- Two of these stand side by side on the outside of a robotic mower. Water that bridges them tells the mower that it rains.
- Their centres are 11 mm apart, and at least 4 mm must stay open between them.
- Seat: a 2.95 mm hole through about 3.8 mm of ABS, with a flat 6.6 mm pad round it on the outside.
- Inside, a crimp receptacle for a 3 mm pin pushes on and grips 6 mm of it.
- Load: only the push of the receptacle. A small sensing current flows whenever it is wet.
- Always outdoors, with wet grass and fertiliser.
- 60,000 a year.

Current through wet metal eats plated brass, so the pin is solid 304 stainless. At 60,000 a year it is headed from wire, with almost no waste.

The shank is 3 mm, a press fit of 0.05 mm in its hole. It is 13 mm long: 3.8 mm in the wall, 6 mm for the receptacle and about 3 mm to spare. A small cone at the tip starts it in both.

The head is 6 mm across, which stays on the 6.6 mm pad and leaves 5 mm between the two. It is a low dome, 2.6 mm high. Its 60 mm³ needs about 8.4 mm of 3 mm wire, or 2.8 diameters. That is too much to upset in one blow without buckling, so the wire is coned first and then headed.

The model, in build123d:

```python
"""Rain electrode."""

import math
from build123d import *

ELECTRODE_D = 3
ELECTRODE_L = 13


def outline(plan, grow=0.0, z=0.0):
    """The closed outline through corners (x, y, radius), grown outward, at height z."""
    spots = [Vector(p[0], p[1], z) for p in plan]
    way = math.copysign(1, sum(a.X * b.Y - b.X * a.Y for a, b in zip(spots, spots[1:] + spots[:1])))
    corners = []
    for k, p in enumerate(spots):
        a, b = (p - spots[k - 1]).normalized(), (spots[(k + 1) % len(spots)] - p).normalized()
        turn = math.atan2(a.cross(b).Z, a.dot(b))
        p += Vector(a.Y + b.Y, -a.X - b.X).normalized() * (way * grow / math.cos(turn / 2))
        r = max(plan[k][2] + grow * way * math.copysign(1, turn), 0.3) if plan[k][2:] and plan[k][2] else 0
        run = r * abs(math.tan(turn / 2))
        corners.append((p - a * run, p + (b - a).normalized() * (r / math.cos(turn / 2) - r), p + b * run, r))
    edges = []
    for k, (start, middle, end, r) in enumerate(corners):
        if r:
            edges.append(Edge.make_three_point_arc(start, middle, end))
        edges.append(Edge.make_line(end, corners[(k + 1) % len(corners)][0]))
    return Wire(edges)


def section(profile):
    """The sketch of a turned shape, from (radius, z) or (radius, z, corner radius)."""
    return Plane.XZ * Face(outline(profile))


ELECTRODE_PROFILE = [(0, -ELECTRODE_L), (ELECTRODE_D / 2 - 0.3, -ELECTRODE_L), (ELECTRODE_D / 2, 0.5 - ELECTRODE_L), (ELECTRODE_D / 2, 0), (3, 0), (3, 1.2), (2.5, 2), (1.5, 2.5), (0, 2.6)]

with BuildPart() as electrode:
    revolve(section(ELECTRODE_PROFILE), Axis.Z)

result = electrode.part
```
